Under a robot's upper arm the shoulder's shells leave an open slot, through which fingers could reach the cable drives; this guard closes it. Take the point where the shoulder's turning and pitch axes cross as datum. The guard is fixed to two faces 85 mm toward the arm, with M5 threads 140 mm to each side and 126 mm down. The hood's two flanks, 3 mm thick with outer faces at ±120 mm, swing down through it by 40°, and no gap beside them may take a finger. Toward its top the hood narrows: with the arm at its lowest, its outer faces stand only about 105 mm out at 36 mm above the datum. The upper arm, 160 mm wide, moves between the flanks. A second guard below it sweeps a radius of 130 mm over ±74 mm. The shells' inner wall is about 226 mm from the turning axis at the level of the slot's floor, 148 mm down. It only has to resist a hand's push. 300 a year.

One sheet can do all of this: a floor for the slot, and upright parts on both sides of the arm. I cut it by laser from 4 mm 5052-H32, which bends without cracking at a 6 mm radius, and fold it three times.

The floor follows the shells at 221.5 mm radius. From there the sheet rises past the two screws, leans outward and stands up again, so it stays outside the other guard's sweep. In the middle it ends as a low lip, 106 mm under the pitch axis, over which the arm moves.

On each side a slot parts an inner prong from an outer wing. It is 7 mm wide, from 114.5 to 121.5 mm, right up to the prongs' tips, 36 mm above the pitch axis. A flank that is flat at ±120 mm and 3 mm thick runs in it with 2.5 mm inside and 1.5 mm outside, too little for a finger. Prongs that lean inward to clear the narrowing hood would open the slot to 23.5 mm at their tips. There a finger fits: 117 - 98 = 19 mm would be free inside the flank with the arm raised, and about 16 mm outside it with the arm lowered, which close on the finger as the arm rises. So I ask the hood's designer to make its flanks flat at ±120 mm wherever they pass the screen, up to its top 68 mm above the axis; on the hood that is out to 156 mm from the pitch axis. That must be done before this screen is made, for the hood as it is narrows to 105 mm and would strike the straight prongs. The prongs start at 83 mm and so clear the arm by 3 mm.

The prongs set the sheet's thickness, for in 2 mm they would be too weak for a hand's push. One is 31.5 mm wide, so its section modulus would be 31.5 × 2² / 6 = 21 mm³, and at the alloy's yield of 193 MPa a push of 21 × 193 / 142 = 29 N on its tip, 142 mm above the lip, would bend it for good. A hand easily gives 100 N. In 4 mm the section modulus is 31.5 × 4² / 6 = 84 mm³, and a prong bears 84 × 193 / 142 = 114 N.

The model, in build123d:

```python
"""Shoulder screen. Floors the shells' slot, and reaches up on both sides of the upper arm; the hood swings down between its prongs and its wings.
The brief's datum is at (0, 0, 1200); y points toward the arm, and z up."""

import math
from build123d import *

CART = Location()
THREADS = {2.5: (0.45, 2.9, 5, 4.5, 2), 3: (0.5, 3.4, 6.5, 5.5, 2.5), 4: (0.7, 4.5, 8, 7, 3), 5: (0.8, 5.5, 10, 8.5, 4), 6: (1, 6.6, 11, 10, 5),
           8: (1.25, 9, 15, 13, 6), 10: (1.5, 11, 18, 16, 8), 12: (1.75, 13.5, 20, 18, 10)}
FACING = {"+z": Location(), "-z": Rot(0, 180, 0), "+x": Location(Plane.YZ), "-x": Location(Plane((0, 0, 0), (0, -1, 0), (-1, 0, 0))),
          "-y": Location(Plane.XZ), "+y": Location(Plane((0, 0, 0), (-1, 0, 0), (0, 1, 0)))}
SIDES = (1, -1)


def grid(a, b, centre=(0, 0)):
    """The corners (+-a, +-b) about a centre; a pair if one of the two is 0."""
    return sorted({(centre[0] + i * a, centre[1] + j * b) for i in SIDES for j in SIDES})


def on(way, level, points=((0, 0),), frame=CART):
    """Places on a face that looks this way, at that level; points are the two other coordinates in order."""
    spot = {"x": lambda a, b: (level, a, b), "y": lambda a, b: (a, level, b), "z": lambda a, b: (a, b, level)}[way[1]]
    return [frame * Pos(*spot(*p)) * FACING[way] for p in points]


def half_section(corners, edge):
    """The face of a turned shape through (diameter, z), with its outside corners broken."""
    points = [Vector(d / 2, 0, z) for d, z in corners]
    sense = sum(a.cross(b).Y for a, b in zip(points, points[1:] + points[:1]))
    broken = []
    for a, b, c in zip(points[-1:] + points, points, points[1:] + points[:1]):
        u, v = b - a, c - b
        sharp = edge and b.X > 0 and min(u.length, v.length) > 3 * edge and abs(u.dot(v)) < 1e-9 and u.cross(v).Y * sense > 0
        broken += [b - u.normalized() * edge, b + v.normalized() * edge] if sharp else [b]
    return Face(Wire.make_polygon(broken))


def sink(places, *corners):
    """Cuts a hole of these (diameter, depth) corners at each place, against its z."""
    cutter = Solid.revolve(half_section([(0, 0), *((d, -depth) for d, depth in corners), (0, -corners[-1][1])][:None if corners[-1][0] else -1], 0), 360, Axis.Z)
    add([cutter.moved(place) for place in places], mode=Mode.SUBTRACT)


def clear(size, depth, places, head=0):
    """Clearance holes, counterbored by head."""
    _, hole, bore, *_ = THREADS[size]
    sink(places, *([(bore, 0), (bore, head), (hole, head)] if head else [(hole, 0)]), (hole, depth))


def outline(*corners):
    """A face through (a, b) or (a, b, radius) corners."""
    face = Face(Wire.make_polygon([Vector(c[0], c[1]) for c in corners]))
    for c in (c for c in corners if len(c) > 2):
        face = face.fillet_2d(c[2], [face.vertices().sort_by_distance((c[0], c[1], 0))[0]])
    return face if face.normal_at().Z > 0 else -face


def slab(face, axis, start, end, mode=Mode.ADD):
    """Extrudes a face along an axis; its coordinates are the two other ones in order."""
    plane, sign = {"x": (Plane.YZ, 1), "y": (Plane.XZ, -1), "z": (Plane.XY, 1)}[axis]
    extrude(face.moved(Location(plane.offset(sign * start))), abs(end - start), dir=plane.z_dir * math.copysign(1, sign * (end - start)), mode=mode)


def disc(diameter, centre=(0, 0)):
    return Face(Wire.make_circle(diameter / 2)).moved(Pos(*centre))


def folded(corners, thickness, radius):
    """The section of a bent sheet whose middle runs through these corners."""
    points, faces = [Vector(*c) for c in corners], []
    ways = [(b - a).normalized() for a, b in zip(points, points[1:])]
    for side in SIDES:
        faces.append([(*tuple(p + Vector(0, 0, side).cross(u + v) * (thickness / 2 / (1 + u.dot(v))))[:2], *([radius + thickness * (side * u.cross(v).Z < 0)] if u is not v else []))
                      for p, u, v in zip(points, ways[:1] + ways, ways + ways[-1:])])
    return outline(*faces[0], *reversed(faces[1]))


CHEEK_X = (128, 152)
CHEEK_FOOT = 85
CHEEK_MID = sum(CHEEK_X) / 2
GUARD, GUARD_BEND = 4, 6  # sheet and bend radius; a hand's push would bend the prongs of a 2 mm sheet
SCREEN = [(222, 1052), (CHEEK_FOOT + GUARD / 2, 1052), (CHEEK_FOOT + GUARD / 2, 1097.5), (138, 1157.5), (138, 1268)]
SCREEN_LIP, SCREEN_SCREW, SCREEN_SLOT = 1094, 1074, (114.5, 121.5, 1084)  # the slot that the hood swings down is too narrow for a finger: its two edges, and its foot
SCREEN_WING = [(195, 1062, 10), (211, 1080, 10), (211, 1170, 20), (178, 1228, 60), (130, SCREEN[-1][1], 2), (SCREEN_SLOT[1], SCREEN[-1][1], 2), (*SCREEN_SLOT[1:], 3)]
SCREEN_PRONG = [(*SCREEN_SLOT[::2], 3), (SCREEN_SLOT[0], 1236, 4), (83, 1236, 4), (83, SCREEN_LIP, 2)]  # straight, for a hood whose flanks are flat at x = +-120

radius, floor = SCREEN[0]
right = [(SCREEN_WING[0][0], floor - GUARD), *SCREEN_WING, *SCREEN_PRONG]
with BuildPart() as screen:
    slab(folded(SCREEN, GUARD, GUARD_BEND), "x", -radius, radius)
    slab(outline(*right, *((-c[0], *c[1:]) for c in reversed(right))), "y", 0, radius + 1, Mode.INTERSECT)
    slab(disc(4 * radius) - disc(2 * radius - 1), "z", floor - GUARD, floor + GUARD, Mode.SUBTRACT)
    clear(5, GUARD, on("+y", CHEEK_FOOT + GUARD, grid(CHEEK_MID, 0, (0, SCREEN_SCREW))))

result = screen.part
```
